- Closes the underside of a robot's swing joint: clamps the bearing, holds the shaft seal and carries the two end stops.
- Datum: the housing's underside, on the swing axis.
- Housing: 86 mm across, 65 mm bore with a 1.8 mm chamfer for a 65 × 1.5 O-ring; eight M3 threads on a 73 mm circle, first at 22.5°.
- Bearing: the outer ring's lower face lies 4 mm up in the bore.
- Seal: 45 × 58 × 7 mm, on a 45 mm shaft.
- Arm: its top turns 13 mm below the datum and carries an 8 mm pin at 49 mm radius, which ends 1 mm below the datum.
- Stops: bumpers 12 mm across and 20 mm long, M4 studs. They must meet the pin 93° either side of straight ahead, at 1.3 kN.
- Grease inside, shop air outside.
- Yearly need: 300.

Three jobs share 13 mm of height, so I make one ring, milled from C45 plate and blackened. It is 82 mm across and ends 10 mm below the housing, 3 mm clear of the arm. The M3 heads are sunk for the same reason.

A 64.97 mm pilot enters the bore and presses on the bearing. The flange stops 0.3 mm short of the housing, so the screws clamp the bearing and not the flange. Pilot, flange and the housing's chamfer close round the O-ring. The seal sits in a 58 mm bore above a 2.5 mm lip.

Two ears reach out to 55 mm and hold the bumpers at 49 mm radius, in the pin's path. Each ear is 12 mm deep and 9.7 mm high. With a 17.7 mm lever to the ring, 1.3 kN gives 1,330 × 17.7 / (9.7 × 12² / 6) = 101 MPa, about a third of C45's yield strength. The 4.1 mm corner fillets let an 8 mm cutter pass.

The model, in CadQuery:

```python
"""Seal ring."""

import math
import cadquery as cq

CLEAR = {3: 3.4, 4: 4.5, 5: 5.5, 6: 6.6, 8: 9, 10: 11}
SINK_D = {3: 6.2, 4: 7.5, 5: 9.5, 6: 11, 8: 14}
SINK = {3: 3.4, 4: 4.4, 5: 5.4, 6: 6.5, 8: 8.5}
LEAD_IN = 0.5
PILOT_PLAY = 0.03
NIP = 0.3  # the flange stops this far short of the housing, so that the screws clamp the bearing


def grid(across, along):
    return [(a, b) for a in across for b in along]


def pair(a):
    return (-a, a)


def ring(diameter, count, start=0):
    turns = [math.radians(start + 360 * k / count) for k in range(count)]
    return [(diameter / 2 * math.cos(t), diameter / 2 * math.sin(t)) for t in turns]


SWING_BUMPER = (12, 20, 4)
ROLLER_BEARING = (40, 65, 10)
ROLLER_Z = 4
SEAL_RING_D, SEAL_RING_T, SEAL_RING_SCREWS = 82, 10, ring(73, 8, 22.5)
LIP_SEAL = (45, 58, 7)
STOP_PIN_R = 49
EAR_X, EAR_Y, EAR_FILLET = STOP_PIN_R + SWING_BUMPER[0] / 2, (26.5, 38.5), 4.1  # each bumper takes the arm's 6 J at full speed in 9 of its length
EAR_STUDS = grid(pair(STOP_PIN_R), [-5.5])

ears = (
    cq.Workplane("XY", origin=(0, sum(EAR_Y) / 2, -SEAL_RING_T))
    .rect(2 * EAR_X, EAR_Y[1] - EAR_Y[0])
    .extrude(SEAL_RING_T - NIP)
)
pilot = (
    cq.Workplane("XY", origin=(0, 0, -NIP))
    .circle((ROLLER_BEARING[1] - PILOT_PLAY) / 2)
    .extrude(ROLLER_Z + NIP)
)

ring_ = (
    cq.Workplane("XY", origin=(0, 0, -SEAL_RING_T))
    .circle(SEAL_RING_D / 2)
    .extrude(SEAL_RING_T - NIP)
    .union(ears)
    .edges("|Z")
    .filter(lambda e: abs(e.Center().x) < EAR_X - 1 and e.Center().y > EAR_Y[0] - 1)
    .fillet(EAR_FILLET)
    .union(pilot)
)

# A bore with a lead-in chamfer.
ring_ = (
    ring_.copyWorkplane(cq.Workplane("XY", origin=(0, 0, ROLLER_Z)))
    .hole(LIP_SEAL[1], ROLLER_Z + LIP_SEAL[2] + 0.5)
    .faces(">Z")
    .edges(cq.selectors.RadiusNthSelector(0))
    .chamfer(LEAD_IN)
    .copyWorkplane(cq.Workplane("XY", origin=(0, 0, ROLLER_Z)))
    .hole(LIP_SEAL[0] + 3)
)

underside = cq.Plane(origin=(0, 0, -SEAL_RING_T), xDir=(1, 0, 0), normal=(0, 0, -1))
ring_ = (
    ring_.copyWorkplane(cq.Workplane(underside))
    .pushPoints(SEAL_RING_SCREWS)
    .cboreHole(CLEAR[3], SINK_D[3], SINK[3], SEAL_RING_T)
    .copyWorkplane(cq.Workplane("XZ", origin=(0, EAR_Y[0], 0)))
    .pushPoints(EAR_STUDS)
    .hole(SWING_BUMPER[2], EAR_Y[1] - EAR_Y[0])
)

result = ring_
```
